Design the rear closure of an oil-filled can that holds solenoid valves and their circuit board under the sea. The can lies on its side, 100 mm across, with a bore of 82 mm for the first 9 mm and 80 mm beyond, and four M4 threads on a 91 mm circle. An electrical connector enters on the axis, with a 7/16-20 UNF stud 12 mm long and a 19 mm hexagon. Returning oil leaves through a G1/8 elbow whose body is 14 mm across. Air should leave with that oil, while any water stays low, where the board has its probe. A bleed plug in the can's crown lets air out as the can is filled. The board stands inside on four M3 pillars on a 62 mm circle. Inside pressure is at most about 1 bar above the sea's. Eighteen are needed a year.

One bar on the 82 mm bore pushes with 528 N, or 132 N on each M4 screw, so the threads and the seal set the thickness, not strength. The cap is turned from aluminium 6061-T6 and anodised. Its flange is 10 mm thick, and an 8 mm spigot centres it and holds the O-ring groove. Together they give 18 mm at the axis, more than the connector's 12 mm stud.

The return port goes through 20 mm above the axis. Higher is better for air, and it can't be much lower: hexagon corner and elbow body together need 18 mm, so 2 mm remains between them. The port's upper edge is 25 mm above the axis, so air in the top 15 mm of the can doesn't reach it, and must be let out through the bleed plug at the crown. The four M3 threads for the pillars are blind, 7 mm deep from the inner face, and so open no path to the sea. All holes are drilled in a jig after turning.

The part in FreeCAD (millimetres):

```python
"""Valve cap. z = 0 is the flange's face on the can, +z points into the can, and +y is up."""

import FreeCAD as App
import Part
from FreeCAD import Vector
from math import cos, radians, sin

Z = Vector(0, 0, 1)
PLAY = 0.05  # off the spigot's diameter, so that it slides into the can
LEAD = 0.5  # lead-in chamfer
M3 = (3, 0.5)
G18 = (9.728, 0.907)  # 1/8 BSP port, ISO 228
UNF_7_16 = (11.11, 1.27)
CLEAR = {3: 3.2, 4: 4.5, 5: 5.5, 6: 6.6, 8: 9, 10: 11}
GROOVE = {2: (1.6, 2.65), 2.5: (2, 3.15), 3: (2.4, 4.15)}  # O-ring cord: depth and width of its groove, 20% squeeze
VP_D = 100
VP_SPIGOT_D, VP_SPIGOT_L, VP_PCD = 82, 8, 91
VP_REAR_T = 10
VP_RETURN_R = 20  # above the axis: air that reaches down to it leaves with the oil, and water stays by the board's probe
BOARD_PCD = 62


def polar(r, angle):
    return r * cos(radians(angle)), r * sin(radians(angle))


def circle_of(pcd, count, start=0):
    return [polar(pcd / 2, start + 360 * k / count) for k in range(count)]


def drilled(d, point, way, depth):
    return Part.makeCylinder(d / 2, depth, Vector(*point), way)


def tap_drill(thread):
    d, pitch = thread
    return round(d - pitch + 0.01, 1)


def tapped(thread, point, way, depth, run_out=3):
    """run_out: how many pitches the drill goes past a blind thread."""
    d, pitch = thread
    return [drilled(d, point, way, depth),
            drilled(tap_drill(thread), point, way, depth + run_out * pitch)]


def ring_groove(seals, z, cord):
    """The groove of an O-ring that seals on that diameter."""
    depth, width = GROOVE[cord]
    base = Vector(0, 0, z - width / 2)
    outer = Part.makeCylinder(seals / 2 + 1, width, base)
    return outer.cut(Part.makeCylinder(seals / 2 - depth, width, base))


VP_SCREWS = circle_of(VP_PCD, 4)
VP_RING_Z = 4
BOARD_SCREWS = circle_of(BOARD_PCD, 4)

flange = Part.makeCylinder(VP_D / 2, VP_REAR_T, Vector(0, 0, -VP_REAR_T))
flange = flange.makeChamfer(2, [e for e in flange.Edges if e.CenterOfMass.z < -VP_REAR_T + 0.01])
flange = flange.makeChamfer(LEAD, [e for e in flange.Edges if e.CenterOfMass.z > -0.01])

spigot = Part.makeCylinder((VP_SPIGOT_D - PLAY) / 2, VP_SPIGOT_L)
spigot = spigot.makeChamfer(LEAD, [e for e in spigot.Edges if e.CenterOfMass.z > VP_SPIGOT_L - 0.01])
spigot = spigot.cut(ring_groove(VP_SPIGOT_D, VP_RING_Z, 2.5))

part = flange.fuse(spigot).removeSplitter()

holes = [drilled(CLEAR[4], (x, y, -VP_REAR_T), Z, VP_REAR_T) for x, y in VP_SCREWS]
holes.append(drilled(UNF_7_16[0], (0, 0, -VP_REAR_T), Z, VP_REAR_T + VP_SPIGOT_L))
holes.append(drilled(G18[0], (0, VP_RETURN_R, -VP_REAR_T), Z, VP_REAR_T + VP_SPIGOT_L))
for x, y in BOARD_SCREWS:
    holes += tapped(M3, (x, y, VP_SPIGOT_L), -Z, 7)

for hole in holes:
    part = part.cut(hole)

result = part
Part.show(result)
```
